We need the piston that closes a small gripper's two jaws. Heights are from its back face at rest; its stroke is 2.86 mm upward.

It runs in a greased, anodised 8.00 mm bore that ends at height 10.3, with a bought lip seal, 8 × 4.8 × 2.55. There the bore flares into a round mouth, 8.5 mm wide from 11.0 up. From 11.1 a way 11.6 mm long and 5.1 wide, with 1.6 mm corner radii, runs across this mouth; its walls can keep the piston from turning.

Each jaw reaches down with a lug 2.8 mm wide, its toe at height 14.26. The lug's outer flank leans 35° from the axis, and the toe is 0.6 mm thick. Your upward stroke must draw the lugs' inner faces from 5.6 to 1.6 mm apart and stop them there. The jaws' undersides are at 18.6. Further out each jaw has a skirt down to 16.4, whose inner face closes to 5.8 mm from the axis; a 0.5 mm radius fills the corner between underside and skirt.

Air at 8 bar pushes with 40 N, up to 4 times a second, at 5 to 60 °C. No PTFE. Quantity: 5,000 a year.

Piston and wedge are one acetal moulding: it slides on greased metal, and the wedge needs no joint. The lands are turned to 7.92 mm, which stays free at 60 °C, and the seal's groove to 4.8 mm, 3 mm wide.

The nose widens to 11 × 4.9 mm, so its flats run in the way and stop rotation. Within an 8 mm circle the vee, 8.7 mm wide at its mouth, would not fit. The vee is a pocket 3.2 mm wide; its side walls, about 0.8 mm thick, tie both ramps together.

The ramps lean 35° to match the lugs. With the jaws open they overlap least: each ramp presses with 20 / sin 35° = 35 N on about 1.33 × 2.8 mm, or 9 MPa. A ridge 1.6 mm wide along the root stops the lugs at the end of the stroke.

At 15.6 mm long, the raised piston clears the jaws' undersides by 0.14 mm, their skirts by 0.3 mm and the radius between these by 0.09 mm. A core from the back avoids a thick lump, and a dished back lets air under the resting piston.

The part in CadQuery (millimetres):

```python
"""Piston. Piston and wedge in one piece, as finished. Stock is what the moulding has to spare on the lands and in the seal's groove, which are turned: 0 here."""

from math import radians, tan
import cadquery as cq

JAW_STROKE = 2
RAMP_ANGLE = 35  # from the piston's axis; with the ramps and the jaws' guides greased (friction 0.1) it leaves 8 N a jaw at 6 bar
RAMP_RISE = 1 / tan(radians(RAMP_ANGLE))
DRAFT = 0.5  # on moulded walls
LEAN = tan(radians(DRAFT))
CHANNEL_W = 5.1  # width of the way that keeps the wedge from turning
BORE_D = 8
LEAD = 0.3  # lead-in chamfers
ROOT_R = 0.2  # in the vee's root
PISTON_D = BORE_D - 0.08  # turned; still free at 60 C
PISTON_L, LAND_H, HEEL_H = 15.6, 10.6, 1
CROWN_D, CROWN_H = PISTON_D - 2 * LEAD, 12.3  # left as moulded
SEAL_GROOVE_D, SEAL_GROOVE_W = 4.8, 3  # for a lip seal 8 x 4.8 x 2.55
WEDGE_L, WEDGE_T, WEDGE_H, WEDGE_R = 11, CHANNEL_W - 0.2, 4.2, 1.5
VEE_T, VEE_ROOT_W, VEE_ROOT_H = 3.2, 2.8, 11.4  # a pocket, whose side walls tie both ramps together
VEE_W = VEE_ROOT_W + 2 * (PISTON_L - VEE_ROOT_H) / RAMP_RISE
RIDGE_H = 2.5  # rises between the lugs and stops the closing jaws
PISTON_CORE_D, PISTON_CORE_H = 2.8, 9  # cored from the back
DISH_D = 6.4  # lets the air under the resting piston
JAW_X = 2.8  # a jaw's inner face from the axis when open
LUG_R = 0.3
stock = 0

outer_r, root_r, core_r = PISTON_D / 2 + stock, SEAL_GROOVE_D / 2 + stock, PISTON_CORE_D / 2
heel, land = HEEL_H + stock, HEEL_H + SEAL_GROOVE_W - stock

# wedge, with a lead-in for the channel
wedge = (
    cq.Workplane("XY", origin=(0, 0, PISTON_L - WEDGE_H))
    .box(WEDGE_L, WEDGE_T, WEDGE_H, centered=(True, True, False))
    .edges("|Z").fillet(WEDGE_R)
    .faces("<Z").edges().chamfer(LEAD)
)

section = (
    cq.Sketch()
    .polygon([
        (core_r, LEAD), (DISH_D / 2, 0), (CROWN_D / 2, 0), (outer_r, LEAD + stock), (outer_r, heel), (root_r, heel),
        (root_r, land), (outer_r, land), (outer_r, LAND_H - stock), (CROWN_D / 2, LAND_H + LEAD),
        (CROWN_D / 2, CROWN_H), (0, CROWN_H), (0, PISTON_CORE_H), (core_r - LEAN * PISTON_CORE_H, PISTON_CORE_H),
        (core_r, LEAD),
    ])
    .vertices(cq.selectors.NearestToPointSelector((core_r, PISTON_CORE_H, 0)))
    .fillet(core_r / 2)
)
piston = wedge.union(cq.Workplane("XZ").placeSketch(section).revolve(360, (0, 0, 0), (0, 1, 0)))

# vee, with the ridge along its root, between drafted side walls
ridge_x, ridge_top = JAW_X - JAW_STROKE, VEE_ROOT_H + RIDGE_H
vee = (
    cq.Sketch()
    .polygon([
        (-VEE_ROOT_W / 2, VEE_ROOT_H), (-ridge_x, VEE_ROOT_H), (-ridge_x, ridge_top - LEAD),
        (-ridge_x + LEAD, ridge_top), (ridge_x - LEAD, ridge_top), (ridge_x, ridge_top - LEAD),
        (ridge_x, VEE_ROOT_H), (VEE_ROOT_W / 2, VEE_ROOT_H), (VEE_W / 2, PISTON_L), (-VEE_W / 2, PISTON_L),
        (-VEE_ROOT_W / 2, VEE_ROOT_H),
    ])
    .vertices("<Y")
    .fillet(ROOT_R)
)
side_walls = (
    cq.Workplane("XY", origin=(0, 0, VEE_ROOT_H))
    .rect(WEDGE_L, VEE_T)
    .extrude(PISTON_L, taper=-DRAFT)
)
pocket = cq.Workplane("XZ").placeSketch(vee).extrude(WEDGE_T, both=True).intersect(side_walls)
piston = piston.cut(pocket)

pocket_rim = piston.faces(">Z").val().innerWires()
result = piston.newObject(pocket_rim).edges().fillet(LUG_R)
```
